Behind a robot's forearm joint, a motor drives a strain wave gear through two spur gears. This case encloses them in grease and keeps them in line.

Places are (across, up) from the joint's axis; depths run back from the seat in the housing.
- Seat: a pocket 129 mm square, corner radius 38.5. Four M6 screws arrive on a 132 mm circle from 57°, two 6 mm dowels on a 128 mm circle from 33°.
- Strain wave gear: 110 mm across, with screw heads back to 73 mm.
- Large gear: 80 mm across, 75 to 85 mm deep. Motor gear: 48 mm, centred at (−60.6, 12.9), with its end screw from 69.5 mm on.
- A lid at 88 mm carries the motor. M4 screws: radius 49 at 30, 105, 225, 280, 335°; (−85, −23), (−85, 49). 4 mm dowels: (49, 0), (−62, −28).
- Motor torque: 3 N m at peak.
- 400 a year.

With only 3 N m to hold, accuracy matters more than strength: the dowel holes at both ends decide how the gears mesh, while the bores only clear them. The case is milled from a block of 6061-T6, which needs no pattern or core.

The front part is 128 mm square with 38 mm corner radii and drops into the pocket with 0.5 mm of play; the two dowels do the locating. A 111 mm bore, 74 mm deep, clears the strain wave gear by 0.5 mm all round and its screw heads by 1 mm. At least 8.5 mm of wall remains in the square part, and 4.5 mm round the last 14 mm of the bore.

From the back, an 84 mm bore takes the large gear and a 52 mm bore the motor gear, each with 2 mm round the teeth. The bores run into each other, so grease reaches all the gears. The last 28 mm of the outside follow these two rooms: a 60 mm radius round the joint's axis and a lobe round the motor gear, which also holds the two outer lid screws. The other five lid threads run right through the 14 mm floor into the 111 mm bore, so their screws go in with threadlocker, which keeps the grease in.

The model, in CadQuery:

```python
"""Gear case. x runs forward along the joint's axis, y across and z up; the seat in the housing is at x = 130, so a depth of d lies at x = 130 - d."""

import math
import cadquery as cq

PITCH = {4: 0.7, 6: 1}


def polar(radius, angle):
    return radius * math.cos(math.radians(angle)), radius * math.sin(math.radians(angle))


def circle_of(count, d, first=0):
    return [polar(d / 2, first + 360 * k / count) for k in range(count)]


def drilled(body, top, way, depth, d, places, tap=0, ream=0, point=140):
    """Drilled holes along x. way: 1 forward, -1 back; tap: the depth of the thread; ream: the depth that is reamed to the fit; point: the drill's angle."""
    r, wide = d / 2, tap or ream
    core = (round(d - PITCH[d] + 0.01, 1) if tap else round(d - 0.2, 1)) / 2
    tip = depth + core / math.tan(math.radians(point / 2))
    section = [(0, 0), (0, r), (wide, r), (wide, core), (depth, core), (tip, 0)]
    cutter = (
        cq.Workplane("XY")
        .polyline([(way * x, y) for x, y in section])
        .close()
        .revolve(360, (0, 0), (1, 0))
    )
    for y, z in places:
        body = body.cut(cutter.translate((top, y, z)))
    return body


BARREL_D = 110
GEAR_CASE_END = 130
GEAR_CASE_HALF = 64
GEAR_CASE_DOWELS = circle_of(2, 128, 33)
GEAR_CASE_SCREWS = circle_of(4, 132, 57)
J4_PINION_TIP, J4_WHEEL_TIP = 46 + 2, 78 + 2
J4_MOTOR_AT = polar((46 + 78) / 2, 168)
LID_X, GEAR_FLOOR, GEAR_CASE_STEP = (32, 42), 56, 70
SPLINE_X = 62
GEAR_LID_SCREWS = [*(polar(49, a) for a in (30, 105, 225, 280, 335)), (-85, -23), (-85, 49)]
GEAR_DOWELS = [polar(49, 0), (-62, -28)]
MOTOR_LOBE = (-94, -30), (-94, 56)
GEAR_CASE_R = 60

# The lobe's sides run on tangents to the round of the case
low, high = MOTOR_LOBE
first = math.degrees(math.atan2(low[1], low[0]) + math.acos(GEAR_CASE_R / math.hypot(*low)))
last = math.degrees(math.atan2(high[1], high[0]) - math.acos(GEAR_CASE_R / math.hypot(*high)))

gear_end = (
    cq.Workplane("YZ", origin=(LID_X[1], 0, 0))
    .moveTo(*low)
    .lineTo(*polar(GEAR_CASE_R, first))
    .threePointArc(polar(GEAR_CASE_R, (first + last) / 2), polar(GEAR_CASE_R, last))
    .lineTo(*high)
    .close()
    .extrude(GEAR_CASE_STEP - LID_X[1])
    .edges("|X and <Y")
    .fillet(10)
)
front = (
    cq.Workplane("YZ", origin=(GEAR_CASE_STEP, 0, 0))
    .rect(2 * GEAR_CASE_HALF, 2 * GEAR_CASE_HALF)
    .extrude(GEAR_CASE_END - GEAR_CASE_STEP)
    .edges("|X")
    .fillet(38)
)
case = gear_end.union(front)

# reducer room
case = case.cut(
    cq.Workplane("YZ", origin=(GEAR_FLOOR, 0, 0))
    .circle((BARREL_D + 1) / 2)
    .extrude(GEAR_CASE_END - GEAR_FLOOR)
)

# housing threads
case = drilled(case, GEAR_CASE_END, -1, 17, 6, GEAR_CASE_SCREWS, tap=15)
case = drilled(case, GEAR_CASE_END, -1, 11, 6, GEAR_CASE_DOWELS, ream=9)

# gear rooms
lid_face = cq.Workplane("YZ", origin=(LID_X[1], 0, 0))
case = case.cut(lid_face.circle((J4_WHEEL_TIP + 4) / 2).extrude(GEAR_FLOOR + 0.5 - LID_X[1]))
case = case.cut(
    lid_face.moveTo(*J4_MOTOR_AT)
    .circle((J4_PINION_TIP + 4) / 2)
    .extrude(SPLINE_X + 1 - LID_X[1])
)

# lid threads
case = drilled(case, LID_X[1], 1, 14, 4, GEAR_LID_SCREWS, tap=12)
case = drilled(case, LID_X[1], 1, 9, 4, GEAR_DOWELS, ream=7)

result = case
```
